Behind a drawer-type electrical box under a rail cart hang the loops of three cables and an earth strap, about 2 kg in all, which must not drag or chafe as the box draws out 500 mm. This part carries them and moves with the box. Measured from the box's back and underside: the back is 410 mm wide and 150 mm high, with M5 threads 193 mm to each side, 25 and 81 mm up. Plugs reach 73 mm backward at 45 mm up. With the box shut, the cables come down from frame clips 80 and 120 mm behind it, 160 mm up. The slides leave 410 mm of width. Dust and some moisture get in. Thirty a year.

With the box right out, the clips are 620 mm behind it, so a tray 680 mm long still catches every loop. It is 360 mm wide and 100 mm deep.

At thirty a year it is laser cut and folded from one 1.5 mm sheet of DC01, then powder coated. All rims turn outward by 14 mm: cables cross a rounded bend instead of a cut edge, and the long walls are stiffened. The end wall is narrower than the tray, which leaves two open corners as drains.

Two tabs, 80 mm high, fold outward at the front and take four screws. The tray weighs about 5 kg; with 2 kg of cable its moment is some 24 N m. Over screw rows 56 mm apart, that pulls each upper screw with about 210 N.

The model, in FreeCAD:

```python
"""Cable tray. X = 0 is the box's back, with the tray toward -X; Z = 0 is the tray's underside, 3 mm above the box's."""

import math

import FreeCAD as App
import Part
from FreeCAD import Vector

M6_HOLE = 6.6
BOX_T = 1.5
TRAY_L = 680
TRAY_W = 360
TRAY_H = 100
TRAY_T = BOX_T
TRAY_LIP, TRAY_TAB, TRAY_TAB_H = 14, 23, 80  # all rims are turned outward
TRAY_END_W = TRAY_W - 6 * TRAY_T  # the open corners drain it
TRAY_HOLES = [(i * (TRAY_W / 2 + 13), TRAY_H / 2 + j * 28) for i in (-1, 1) for j in (-1, 1)]


def tray_fold(*corners):
    """A section of the tray's sheet, along the middle of its thickness."""
    points = [Vector(*corner) for corner in corners]
    directions = [(b - a).normalize() for a, b in zip(points, points[1:])]
    normal = directions[0].cross(directions[1])
    faces, starts, ends = [], [], []
    for offset in (-TRAY_T / 2, TRAY_T / 2):
        edges = []
        last = points[0] + normal.cross(directions[0]) * offset
        starts.append(last)
        # every bend is a right angle
        for corner, u, v in zip(points[1:], directions, directions[1:]):
            centre = corner + (v - u) * (1.5 * TRAY_T)
            radius = 1.5 * TRAY_T - normal.cross(u).dot(v) * offset
            bend_start = centre - v * radius
            bend_middle = centre + (u - v) * (radius / math.sqrt(2))
            bend_end = centre + u * radius
            edges.append(Part.LineSegment(last, bend_start).toShape())
            edges.append(Part.Arc(bend_start, bend_middle, bend_end).toShape())
            last = bend_end
        tip = points[-1] + normal.cross(directions[-1]) * offset
        edges.append(Part.LineSegment(last, tip).toShape())
        ends.append(tip)
        faces.append(edges)
    start_edge = Part.LineSegment(*starts).toShape()
    end_edge = Part.LineSegment(*ends).toShape()
    return Part.Face(Part.Wire(faces[0] + [end_edge] + faces[1][::-1] + [start_edge]))


half, bend = TRAY_T / 2, 2 * TRAY_T
side, end, rim = TRAY_W / 2 - half, half - TRAY_L, TRAY_H - half
wall = [(side, half), (side, rim), (TRAY_W / 2 + TRAY_LIP, rim)]

section = [(-y, z) for y, z in reversed(wall)] + wall
trough = tray_fold(*[(bend - TRAY_L, y, z) for y, z in section])
trough = trough.extrude(Vector(TRAY_L - 2 * bend, 0, 0))

section = [(TRAY_LIP - TRAY_L, half), (end, half), (end, rim), (-TRAY_L - TRAY_LIP, rim)]
end_wall = tray_fold(*[(x, -TRAY_END_W / 2, z) for x, z in section])
end_wall = end_wall.extrude(Vector(0, TRAY_END_W, 0))

tabs = []
for s in (-1, 1):
    section = [(-TRAY_TAB, s * side), (-half, s * side), (-half, s * (TRAY_W / 2 + TRAY_TAB))]
    tab = tray_fold(*[(x, y, (TRAY_H - TRAY_TAB_H) / 2) for x, y in section])
    tabs.append(tab.extrude(Vector(0, 0, TRAY_TAB_H)))

tray = trough.multiFuse([end_wall] + tabs).removeSplitter()
for y, z in TRAY_HOLES:
    tray = tray.cut(Part.makeCylinder(M6_HOLE / 2, TRAY_T, Vector(-TRAY_T, y, z), Vector(1, 0, 0)))

result = tray
Part.show(result)
```
